On a four-rotor inspection drone, this part keeps the blades of one rotor off walls. Datum: motor axis, z = 0 on the leg's top face, +x outward along the arm.

- It is clamped between the leg and the arm's flat underside at z = 3.5 mm.
- Arm tip: 18.9 mm radius, round for 120 degrees each side of +x, lower edge chamfered 0.8 mm. A keyway at +x is 4.4 mm wide and 5.3 mm high, its floor 17.5 mm from the axis. The arm leaves toward -x, 23 mm wide.
- Leg spigot: 8 mm diameter, 2.5 mm high, with a flat 3 mm from the axis on the +x side.
- Four M3 screws pass through: radius 8 mm at 45 and 225 degrees, 9.5 mm at 135 and 315.
- Blades sweep 120 mm radius, nowhere below z = 37 mm.
- Reach at most 160 mm from the axis.
- A 0.5 mm line runs from each end to the next guard.
- 30 N downward on the outer edge, outdoors.
- 4,000 a year.

The wall must meet this part before the blades, so a rim of 132 mm radius stands 12 mm outside them. It lies at z = 17 to 25 mm, below the sweep, and spans 147 degrees.

At 4,000 a year a mould pays. Glass-filled nylon gives the stiffness, and the walls are drafted along z so that the tool opens without slides.

Three spokes carry the rim. Each is a thin web with two edge ribs, 8.5 mm high at the hub and 5 mm at the rim, where the bending is less. If the middle spoke takes the 30 N alone, it sees about 60 MPa, against about 110 at break.

The ribs run into a collar round the arm's tip, which ties them together. It is open toward the arm, and a 4 mm key stops it turning. Its 0.9 mm inside radius sits under the arm's chamfer. A flatted hole takes the leg's spigot, and an eye with a 2 mm hole at each rim end takes the line.

The model, in CadQuery:

```python
"""Guard."""

import math
import cadquery as cq

DRAFT = 1
CORNER = 0.9
TIP_R = 19
PILOT_PLAY = 0.1                                                           # a side, at moulded pilots and keys
M3_CLEAR = 3.4
CLIP_ROOM = 8                                                              # diameter of the leg's spigot


def polar(r, angle):
    return r * math.cos(math.radians(angle)), r * math.sin(math.radians(angle))


MOTOR_HOLES = [polar(pair / 2, a) for pair, a in ((16, 45), (19, 135), (16, 225), (19, 315))]
GUARD_T, GUARD_HUB_R, GUARD_R, GUARD_RIM_T = 3.5, 21.5, 132, 2.4
GUARD_FLAT, GUARD_KNEE, GUARD_RISE, GUARD_RIM_H = 23, (104, 9), 17, 8
GUARD_HEEL, COLLAR_ANGLE, GUARD_KEY = -12, 115, (4, 1.3)                   # the collar round the arm's tip ties the spokes' ribs together; width and depth of its key
SPOKE_ANGLE, SPOKE_W, SPOKE_T = 71, (13, 6), 2.2                           # width at hub and rim; thickness of the web at the rim, to which it thins from GUARD_T at the hub
SPOKE_RIB, SPOKE_H = 2, (8.5, 5)                                           # width of the two edge ribs; height over them at hub and rim
EYE_ANGLE, EYE_D, LINE_HOLE = 75, 7, 2
LEG_PILOT_FLAT = 3
LEAD_IN = 0.3


def slope(height, angle=DRAFT):
    return height * math.tan(math.radians(angle))


def outline(points, plane="XZ"):
    """A closed straight-sided outline."""
    return cq.Workplane(plane).polyline(points).close()


def rounded(points, corner, radius):
    """A closed straight-sided sketch with one corner rounded."""
    return (
        cq.Sketch()
        .polygon([*points, points[0]])
        .vertices(cq.selectors.NearestToPointSelector((*corner, 0)))
        .fillet(radius)
        .reset()
    )


def drafted(plan, height, angle):
    """A plan drawn up from z = 0 by height, its walls leaning in by angle."""
    upper = plan(slope(height, angle)).moved(cq.Location((0, 0, height)))
    return cq.Workplane("XY").placeSketch(plan(0), upper).loft(ruled=True)


def guard_underside(hub=0.0, rim=0.0):
    """Radius and height of the guard's underside, or of a line that lies so far above it at the hub and at the rim."""
    line = [(0, 0), (GUARD_FLAT, 0), GUARD_KNEE, (GUARD_R - 5, GUARD_RISE), (GUARD_R + 10, GUARD_RISE)]
    return [(r, z + lift) for (r, z), lift in zip(line, (hub, hub, rim, rim, rim))]


def spoke_plan(rib=0.0, inset=0.0):
    """Closed outline of a spoke, narrower by rib across the spoke and by inset square to its edges."""
    start, end = 12, GUARD_R - GUARD_RIM_T / 2
    run = end - start
    less = rib + inset * math.hypot(run, (SPOKE_W[0] - SPOKE_W[1]) / 2) / run
    hub, rim = SPOKE_W[0] / 2 - less, SPOKE_W[1] / 2 - less
    return [(start, -hub), (end, -rim), (end, rim), (start, hub), (start, -hub)]


def guard_plan(inset=0.0):
    """Plan of the hub and the spokes."""
    return (
        cq.Sketch()
        .circle(GUARD_HUB_R - inset)
        .push([(GUARD_HEEL + inset - GUARD_HUB_R / 2, 0)])
        .rect(GUARD_HUB_R, 2 * GUARD_HUB_R, mode="s")
        .reset()
        .push([cq.Location((0, 0, 0), (0, 0, 1), a) for a in (-SPOKE_ANGLE, 0, SPOKE_ANGLE)])
        .polygon(spoke_plan(0, inset))
        .reset()
        .clean()
        .vertices("<X")
        .fillet(4 - inset)
        .reset()
        .vertices(cq.selectors.BoxSelector((-5, -25, -1), (25, 25, 1)))   # where the spokes leave the hub
        .fillet(4 + inset)
        .reset()
    )


def channel_plan(inset=0.0):
    """Plan of the room between a spoke's ribs."""
    return (
        cq.Sketch()
        .polygon(spoke_plan(SPOKE_RIB, inset))
        .push([cq.Location((0, 0, 0), (0, 0, 1), 180)])
        .circle(GUARD_HUB_R + inset, mode="s")
        .circle(GUARD_R - GUARD_RIM_T - 0.4 - inset, mode="i")
        .reset()
        .vertices()
        .fillet(CORNER - inset)
        .reset()
    )


def spoke_channel():
    """The room between a spoke's ribs, from the collar to the rim, with all its corners rounded."""
    below = outline([*guard_underside(GUARD_T, SPOKE_T), (GUARD_R + 10, -1), (0, -1)]).extrude(SPOKE_W[0], both=True)
    return (
        drafted(channel_plan, GUARD_RISE + GUARD_RIM_H, -DRAFT)
        .cut(below)
        .faces()
        .filter(lambda f: f.normalAt().z < -0.5)
        .edges("not |Y")
        .fillet(CORNER)
    )


rim_mid, top, bore = GUARD_R - GUARD_RIM_T / 2, GUARD_RISE + GUARD_RIM_H, TIP_R + PILOT_PLAY / 2
high, lean, c = SPOKE_H[0], slope(SPOKE_H[0] - GUARD_T), LEAD_IN

# hub, collar and spokes up to the top of their ribs
section = rounded(
    [
        *guard_underside(),
        *guard_underside(*SPOKE_H)[:0:-1],
        (bore + lean + c, high),
        (bore + lean, high - c),
        (bore, GUARD_T),
        (0, GUARD_T),
    ],
    (bore, GUARD_T),
    CORNER,
)

# the collar is open toward the arm
end = polar(TIP_R, COLLAR_ANGLE)[0]
heel = rounded(
    [(-GUARD_HUB_R, GUARD_T), (end, GUARD_T), (end + 2, high), (-GUARD_HUB_R, high)],
    (end, GUARD_T),
    CORNER,
)

key = (
    cq.Workplane("XY", origin=(TIP_R - GUARD_KEY[1], 0, GUARD_T))
    .rect(GUARD_KEY[1] + 1, GUARD_KEY[0], centered=(False, True))
    .extrude(high - GUARD_T, taper=DRAFT)
)

span = SPOKE_ANGLE + 2.5
lean = slope(GUARD_RIM_H, 1.5)
band = (
    cq.Sketch()
    .polygon([
        (GUARD_R - GUARD_RIM_T, GUARD_RISE),
        (GUARD_R, GUARD_RISE),
        (GUARD_R - lean, top),
        (GUARD_R - GUARD_RIM_T + lean, top),
        (GUARD_R - GUARD_RIM_T, GUARD_RISE),
    ])
    .vertices(">Y")
    .fillet(0.7)
    .reset()
)
rim = (
    cq.Workplane("XZ")
    .placeSketch(band)
    .revolve(2 * span, (0, 0, 0), (0, 1, 0))
    .rotate((0, 0, 0), (0, 0, 1), -span)
)

guard = (
    cq.Workplane("XZ")
    .placeSketch(section)
    .revolve(360, (0, 0, 0), (0, 1, 0))
    .intersect(drafted(guard_plan, top, DRAFT))
    .cut(cq.Workplane("XZ").placeSketch(heel).extrude(GUARD_HUB_R, both=True))
    .union(key)
    .union(rim)
)


def at_rim(edge):
    """Whether an edge stands where a spoke's side meets the rim."""
    box = edge.BoundingBox()
    return box.zmin > GUARD_RISE - 0.1 and abs(box.zlen - SPOKE_H[1]) < 0.1


guard = guard.edges().filter(at_rim).fillet(2)   # spokes into rim

channel = spoke_channel()
for a in (-SPOKE_ANGLE, 0, SPOKE_ANGLE):
    guard = guard.cut(channel.rotate((0, 0, 0), (0, 0, 1), a))

for way in (1, -1):   # the rim's ends slope down to the eyes for the line
    nose = cq.Plane(
        origin=(*polar(rim_mid, way * span), 0),
        xDir=(*polar(1, way * (span + 90)), 0),
        normal=(*polar(way, way * span), 0),
    )
    eye = cq.Solid.makeCone(
        EYE_D / 2, EYE_D / 2 - slope(2), 2, cq.Vector(*polar(rim_mid, way * (EYE_ANGLE - 0.5)), GUARD_RISE)
    )
    line_hole = cq.Workplane("XY", origin=(*polar(rim_mid, way * EYE_ANGLE), 0)).circle(LINE_HOLE / 2).extrude(top)
    guard = (
        guard
        .cut(outline([(0.2, GUARD_RISE + 1), (0.2, top + 1), (-2, top + 1)], nose).extrude(3, both=True))
        .union(cq.Workplane(obj=eye))
        .cut(line_hole)
    )

# the hole for the leg's spigot, with its flat
socket_r, flat, grow = CLIP_ROOM / 2 + PILOT_PLAY, LEG_PILOT_FLAT + PILOT_PLAY, slope(GUARD_T)
socket = cq.Workplane(obj=cq.Solid.makeCone(socket_r, socket_r + grow, GUARD_T)).intersect(
    outline([(-CLIP_ROOM, 0), (flat, 0), (flat + grow, GUARD_T), (-CLIP_ROOM, GUARD_T)]).extrude(CLIP_ROOM, both=True)
)
motor_holes = cq.Workplane("XY").pushPoints(MOTOR_HOLES).circle(M3_CLEAR / 2).extrude(GUARD_T)

result = guard.cut(socket).cut(motor_holes)
```
